- One of a robot's two hands has no gripper. This part closes the ends of its two unused air hoses and gives its spare plug a place.
- Datum: hand axis, on top of two posts 22 mm apart and 26 mm wide, inside a Ø46 circle.
- Two M4 screws come up through the posts at x ±16 and stand 6 mm proud.
- Two hose nipples with M5 stems, 3 mm long, enter from below at (±4.5, −1).
- A plug housing, 13 × 4.4 mm, is bonded to the underside at (0, −9).
- Pressure: normally none, 6 bar if the wrong inlet is connected.
- Hidden under a shell; indoors.
- 100 a year at most.

It needs threads, a flat underside and little else. I cut it from 8 mm aluminium 6061 plate by laser, then drill and tap it. A milled block would be no better, and a printed one would hold the small threads poorly.

The outline is 42 × 26 mm with 4 mm corners. That covers the posts to within 2 mm of their outer edges, and the gap between them, where the nipples and the housing hang.

The thickness follows from the threads. The M4 holes go right through, so the 6 mm of screw engages fully and cannot bottom. The M5 ports must stay blind, because they are the seal. They have 4 mm of full thread in a hole 7.2 deep at the drill's point, which leaves 0.8 mm of floor there. At 6 bar each port sees only 0.6 × 19.6 = 12 N. Tumbling removes the laser's burr.

The part in CadQuery (millimetres):

```python
"""Blanking plate. Takes the gripper's place in the plain hand, and blanks its hoses in two blind ports."""

import cadquery as cq

PITCH = {2: 0.4, 2.5: 0.45, 3: 0.5, 4: 0.7, 5: 0.8, 6: 1, 8: 1.25, 12: 1.75}
GRIPPER = (42, 26, 50)
GRIPPER_R = 4
GRIPPER_SCREWS = ((16, 0), (-16, 0))
PORTS = ((4.5, -1), (-4.5, -1))
BLANK_T = 8
NIPPLE_THREAD = (5, 3)


def pilot_depth(d, depth):
    return depth + 3 * PITCH[d]


def tap(d, depth):
    """Blind thread at its major diameter, with the tap drill's hole above it."""
    r, end = (d - PITCH[d]) / 2, pilot_depth(d, depth)
    return (
        cq.Workplane("XZ")
        .polyline([(0, 0), (d / 2, 0), (d / 2, depth), (r, depth), (r, end), (0, end + 0.36 * r)])
        .close()
        .revolve(360, (0, 0, 0), (0, 1, 0))
    )


part = (
    cq.Workplane("XY")
    .box(*GRIPPER[:2], BLANK_T, centered=(True, True, False))
    .edges("|Z")
    .fillet(GRIPPER_R)
    .faces(">Z")
    .workplane(origin=(0, 0, BLANK_T))
    .pushPoints(GRIPPER_SCREWS)
    .hole(4)
)

port = tap(NIPPLE_THREAD[0], NIPPLE_THREAD[1] + 1)
for x, y in PORTS:
    part = part.cut(port.translate((x, y, 0)))

result = part
```
